This plate closes the top of a camera quadcopter and carries its battery. Take x forward and y left from the frame's centre, in mm.

It rests on 5 mm round posts at (80, ±15), (-4, ±15.5) and (-93, ±14.5), and on two camera cheeks with screws at (124.5, ±13.75). All eight screws are M3, from above; an action camera mount shares the front four.

A battery on a rubber pad between x = -72 and 68 presses with 45 N at full throttle. The pad will copy any openings you make under it.

The battery's connector, 15.8 wide and 8.2 thick, comes down at x = -85. The plug below it has ears 27 long across the frame, and your plate must hold them down when the battery is pulled off.

Propeller discs of 178 mm turn about (94, ±119) and (-94, ±121). We build 500 a year.

Battery load and propeller clearance decide this plate. It is routed from 2 mm carbon fibre sheet (3K T700), about 228 mm long and 45 mm at its widest, which leaves about 10 mm to the propeller discs.

The longest span is 89 mm, between rear and middle posts. With all 45 N at x = -54, the moment is 45 x 39 x 50 / 89 = 986 N mm. The windows leave about 22 mm of width there, so the stress is near 65 MPa, which carbon sheet bears several times over. A real pack spreads its load, but bending must be tested in this laminate.

Phenolic laminate must not take its place. At 22 mm of width the sag under that load is 45 x 39² x 50² / (3 x E x 14.7 x 89): about 0.8 mm in carbon (E near 55,000 MPa), but 5.5 mm in phenolic (near 8,000 MPa).

The tail notch is 17.6 mm wide and passes the connector with 0.9 mm a side. The plug's ears reach y = ±13.5, so the plate covers their ends and takes the pull.

Windows under the pad take out mass at the cost of width. Outer edges are chamfered 0.5 mm on both faces, which spares straps. The 3.2 mm screw holes are led in from above.

The part in CadQuery (millimetres):

```python
"""Top plate."""

import cadquery as cq

M3_CLEAR = 3.2
HOLE_CHAMFER = 0.3
TOP_T = 2
EDGE_CHAMFER = 0.5
REAR_POST, MIDDLE_POST, FRONT_POST = (-93, 14.5), (-4, 15.5), (80, 15)
TOP_OUTLINE = [(126.5, 2.5, 5), (131.3, 10.7, 2.5), (127.7, 18.6, 3.5), (102, 16.5, 100), (86, 18.8, 60), (69, 22.8, 30), (26, 19, 200), (-6.5, 22, 10),
               (-19, 15, 20), (-97.3, 19, 4), (-97.3, 11, 3), (-90, 8.8, 8), (-79, 8.8, 3), (-76, 0, 7)]
TOP_NOSE_WINDOW = [(87, 5.3, 2), (66, 5.3, 2), (63, 0, 2)]
PAD_DIAMONDS = [[(59, 0, 1.2), (43, 4.6, 3), (32.5, 0, 1.2)], [(-5.5, 0, 1.2), (-25.5, 5.2, 3), (-37.5, 0, 1.2)]]
PAD_SLOTS = [[(-3.5, 2.5, 1.2), (27, 2.5, 2), (31.5, 7, 1.5), (6.5, 11.6, 3)], [(-62, 2.2, 1.2), (-39.5, 2.2, 1.1), (-39.5, 4.4, 1.1), (-54, 7.8, 2)]]
TILT_X = 128.5
CHEEK_Y = 11
CHEEK_T = 5.5
CAGE_Y = CHEEK_Y + CHEEK_T / 2
CAGE_SCREW = (TILT_X - 4, CAGE_Y)  # above and below


def rounded(points):
    """The face inside an outline, each corner rounded by its radius."""
    corners = [(x, y) for x, y, _ in points]
    sketch = cq.Sketch().polygon(corners + corners[:1])
    for x, y, radius in points:
        sketch = sketch.vertices(cq.NearestToPointSelector((x, y, 0))).fillet(radius).reset()
    return sketch


def mirrored(points):
    return [(p[0], -p[1], *p[2:]) for p in points]


def both_sides(half):
    return half + mirrored([p for p in reversed(half) if p[1]])


def pairs(*points):
    """Each point on the left, and its twin on the right."""
    return [(x, side * y) for x, y in points for side in (1, -1)]


BATTERY_WINDOWS = [*map(both_sides, PAD_DIAMONDS), *PAD_SLOTS, *map(mirrored, PAD_SLOTS)]


def plate(outline, thickness, windows, holes):
    """Chamfered on both faces, to spare straps, leads and hands. Screw holes are listed by diameter, and led in on the top face."""
    part = (
        cq.Workplane("XY")
        .placeSketch(rounded(both_sides(outline)))
        .extrude(thickness)
        .faces("|Z")
        .edges()
        .chamfer(EDGE_CHAMFER)
    )
    for window in windows:
        part = part.cut(cq.Workplane("XY").placeSketch(rounded(window)).extrude(thickness))
    for diameter, places in holes.items():
        part = (
            part.copyWorkplane(cq.Workplane("XY", origin=(0, 0, thickness)))
            .pushPoints(places)
            .cskHole(diameter, diameter + 2 * HOLE_CHAMFER, 90)
        )
    return part


holes = {M3_CLEAR: pairs(CAGE_SCREW, FRONT_POST, MIDDLE_POST, REAR_POST)}

result = plate(TOP_OUTLINE, TOP_T, [*BATTERY_WINDOWS, both_sides(TOP_NOSE_WINDOW)], holes)
```
